- Carries stator and rotor bearings of a joint drive, and closes its grease room. Heights z run along the joint's axis.
- Gear housing below: face at z 11, 96 mm across, with a bore 76 mm wide and 2 mm deep. Eight M4 screws on 88 mm, first at 22.5°.
- Screw heads below reach z 10.5 out to radius 34. A spinning hub, 20.9 mm across, reaches z 12.2.
- Stator: 70 mm, stack z 19 to 29, windings z 14 to 34 out to radius 33. Leads leave at the top, towards −y.
- Two 10 × 19 × 5 bearings, z 14.2 to 24.2. The rotor's bell turns round them, 35 mm inside, down to z 15.5.
- Air gap 0.6 mm, so seats must be concentric.
- On top, z 36: a sensor board or a brake carrier, M2.5 at radius 37.5, at 0, 180, 25, 155, 205 and 335°. The carrier's skirt, 80.1 mm inside, fits 2 mm down over the rim.
- Torque 1.2 N m; warm. 240 a year.

The 0.6 mm air gap rules this part: the stator's 70.05 mm seat and the bearings' 19 mm seat are finished in one set-up. I mill it from 7075, which also leads the stator's heat away, and finish the pilot on the lathe. That pilot is 1.5 mm high in a 2 mm recess, so the flange seats first.

The bearings sit in a tube 30 mm across, which leaves 2.5 mm to the rotor's bell. The floor is only 2 mm thick, from z 11 to 13. It clears the screw heads by 0.5 mm and the windings by 1 mm. A shallow recess in the middle clears the spinning hub by 0.6 mm.

The can is 80 mm across. Its 5 mm wall has room for the six M2.5 threads, and a 20 mm gap in the rim lets the leads out. In the face on the gear housing a groove 1.2 mm deep squeezes a 1.5 mm O-ring by 20%. Only the bearings close the 17 mm hole round the shaft, so they must be the sealed kind, 6800-2RS: open ones would let grease through to the motor and the brake.

The model, in FreeCAD:

```python
"""Motor housing."""

import math
import FreeCAD as App
import Part
from FreeCAD import Vector

PITCH = {2.5: 0.45, 3: 0.5, 4: 0.7, 5: 0.8, 6: 1, 8: 1.25}
CLEAR = {2.5: 2.9, 3: 3.4, 4: 4.5, 5: 5.5, 6: 6.6, 8: 9}
LEAD_IN = 0.4
FIT = 0.03  # what a pilot is under its bore
DRIVE_FLANGE_D, DRIVE_PCD, DRIVE_SCREWS = 96, 88, 8
GEAR_TOP, MOTOR_FLANGE_TOP, MOTOR_TOP = 11, 14, 36
MOTOR_PILOT_D, MOTOR_PILOT_H, MOTOR_CAN_D = 76, 1.5, 80
SEAL_D = 78
SEAL_GROOVE = (2.2, 1.2)
STATOR_Z = 19
ROTOR_BEARING_Z = 14.2
ROTOR_BEARING = (10, 19, 5)  # 6800
WAVE_TOP = 12.2
ENCODER_SCREWS = [(-37.5, 0), (37.5, 0)]
CARRIER_ANGLES = (25, 155, 205, 335)
FRAMELESS_MOTOR_OD = 70  # stator's outer diameter


def polar(r, angle):
    return r * math.cos(math.radians(angle)), r * math.sin(math.radians(angle))


def bolt_circle(d, count, start=0):
    return [polar(d / 2, start + k * 360 / count) for k in range(count)]


def half_section(profile):
    """A profile of (radius, z), to be revolved."""
    points = [Vector(r, 0, z) for r, z in profile]
    return Part.Face(Part.makePolygon(points + points[:1]))


def broken(profile):
    """The profile with a chamfer at each corner that gives one as its third number."""
    points = []
    for k, (r, z, *size) in enumerate(profile):
        ways = [(Vector(*profile[j % len(profile)][:2]) - Vector(r, z)).normalize() for j in (k - 1, k + 1)]
        points += [(r + way.x * size[0], z + way.y * size[0]) for way in ways] if size else [(r, z)]
    return points


def holes(spots, d, z0, z1):
    return [Part.makeCylinder(d / 2, abs(z1 - z0), Vector(x, y, min(z0, z1))) for x, y in spots]


def blind_threads(spots, d, z0, z1):
    """Threads from z0 to z1, with the tap drill three pitches deeper."""
    return holes(spots, d, z0, z1) + holes(spots, d - PITCH[d], z1, z1 + math.copysign(3 * PITCH[d], z1 - z0))


DRIVE_HOLES = bolt_circle(DRIVE_PCD, DRIVE_SCREWS, 180 / DRIVE_SCREWS)
CARRIER_SCREWS = [polar(ENCODER_SCREWS[1][0], a) for a in CARRIER_ANGLES]
JOURNAL_TOP = ROTOR_BEARING_Z + 2 * ROTOR_BEARING[2]
STATOR_SEAT_D = FRAMELESS_MOTOR_OD + 0.05

seat, pilot, low = STATOR_SEAT_D / 2, (MOTOR_PILOT_D - FIT) / 2, GEAR_TOP - MOTOR_PILOT_H
housing = half_section(broken([
    (8.5, WAVE_TOP + 0.6), (12, WAVE_TOP + 0.6), (12, GEAR_TOP), (34.5, GEAR_TOP), (34.5, low), (pilot, low, LEAD_IN / 2), (pilot, GEAR_TOP), (DRIVE_FLANGE_D / 2, GEAR_TOP),
    (DRIVE_FLANGE_D / 2, MOTOR_FLANGE_TOP), (MOTOR_CAN_D / 2, MOTOR_FLANGE_TOP), (MOTOR_CAN_D / 2, MOTOR_TOP), (seat, MOTOR_TOP, LEAD_IN), (seat, STATOR_Z), (34, STATOR_Z),
    (34, GEAR_TOP + 2), (15, GEAR_TOP + 2), (15, JOURNAL_TOP + 0.3), (ROTOR_BEARING[1] / 2, JOURNAL_TOP + 0.3, LEAD_IN), (ROTOR_BEARING[1] / 2, ROTOR_BEARING_Z), (8.5, ROTOR_BEARING_Z)
])).revolve(Vector(0, 0, 0), Vector(0, 0, 1), 360)

# O-ring groove
groove = Part.makeCylinder(SEAL_D / 2 + SEAL_GROOVE[0], SEAL_GROOVE[1], Vector(0, 0, GEAR_TOP))
groove = groove.cut(Part.makeCylinder(SEAL_D / 2, SEAL_GROOVE[1], Vector(0, 0, GEAR_TOP)))
housing = housing.cut(groove)

# way out for the leads
housing = housing.cut(Part.makeBox(20, 20, 6.5, Vector(-10, -MOTOR_CAN_D / 2 - 10, MOTOR_TOP - 6.5)))

housing = housing.cut(holes(DRIVE_HOLES, CLEAR[4], GEAR_TOP, MOTOR_FLANGE_TOP))
housing = housing.cut(blind_threads(ENCODER_SCREWS + CARRIER_SCREWS, 2.5, MOTOR_TOP, MOTOR_TOP - 6))

result = housing
Part.show(result)
```
